Battery packs slide onto a drone's tray from either side and must not lift off in rough air. A rail on each side of every pack guides it and holds it down.

- Datum: rail centre on the tray, x along the slide.
- Packs start 5 mm to either side of the centreline. Their sides have a groove 5 mm deep, from 5.5 to 10.5 mm above the tray.
- The tray is 412 mm long, with 4.5 mm holes at x = ±60 and ±185, screws from below.
- A 9 kg pack can pull up with 185 N, shared by two rails.
- Dust and grit must not jam it.
- 180 a year.

The groove asks for a T. I saw 6063-T6 bar to 400 mm and mill the section. A year's rails come to only 72 m, too little to justify an extrusion die.

The stem is 8 mm wide and 6 mm high, which leaves 1 mm to each pack. The cap is 16 mm wide and 4 mm thick. It reaches 3 mm into the grooves, with 0.5 mm free above and below, so grit does not jam it. The cap overhangs the stem by only 4 mm, so the pull hardly bends it.

Four M4 threads go right through the 10 mm height. The screws come from under the tray, so nothing stands up in the packs' way.

The model, in build123d:

```python
"""Pack rail."""

from collections import namedtuple
from build123d import *

RAIL_STEM, RAIL_CAP, RAIL_HALF, RAIL_SCREWS = (8, 6), (16, 4), 200, (-185, -60, 60, 185)    # wide, high
PITCH = {3: 0.5, 4: 0.7, 5: 0.8, 6: 1}
FOOT = (Align.CENTER, Align.CENTER, Align.MIN)
CUT = Mode.SUBTRACT
Z = Vector(0, 0, 1)
Bore = namedtuple("Bore", "at along d depth kind", defaults=["drill"])      # kind: drill, ream, or tap with depth of thread


def drill(bores):
    """Takes the holes out of the piece that is being built. A thread is drilled two pitches deeper."""
    shapes = []
    for b in bores:
        start = Plane(origin=Vector(b.at) - Vector(b.along) * 0.5, z_dir=b.along)
        hole = Solid.make_cylinder(b.d / 2, b.depth + 0.5, start)
        shapes.append(hole + Solid.make_cylinder((b.d - PITCH[b.d]) / 2, b.depth + 0.5 + 2 * PITCH[b.d], start) if b.kind == "tap" else hole)
    add(shapes, mode=CUT)


RAIL_H = RAIL_STEM[1] + RAIL_CAP[1]
RAIL_HOLES = [Bore((x, 0, 0), Z, 4, RAIL_H, "tap") for x in RAIL_SCREWS]

with BuildPart() as rail:
    Box(2 * RAIL_HALF, *RAIL_STEM, align=FOOT)
    with Locations((0, 0, RAIL_STEM[1])):      # the cap runs in the packs' grooves and holds them down
        Box(2 * RAIL_HALF, *RAIL_CAP, align=FOOT)
    drill(RAIL_HOLES)

result = rail.part
```
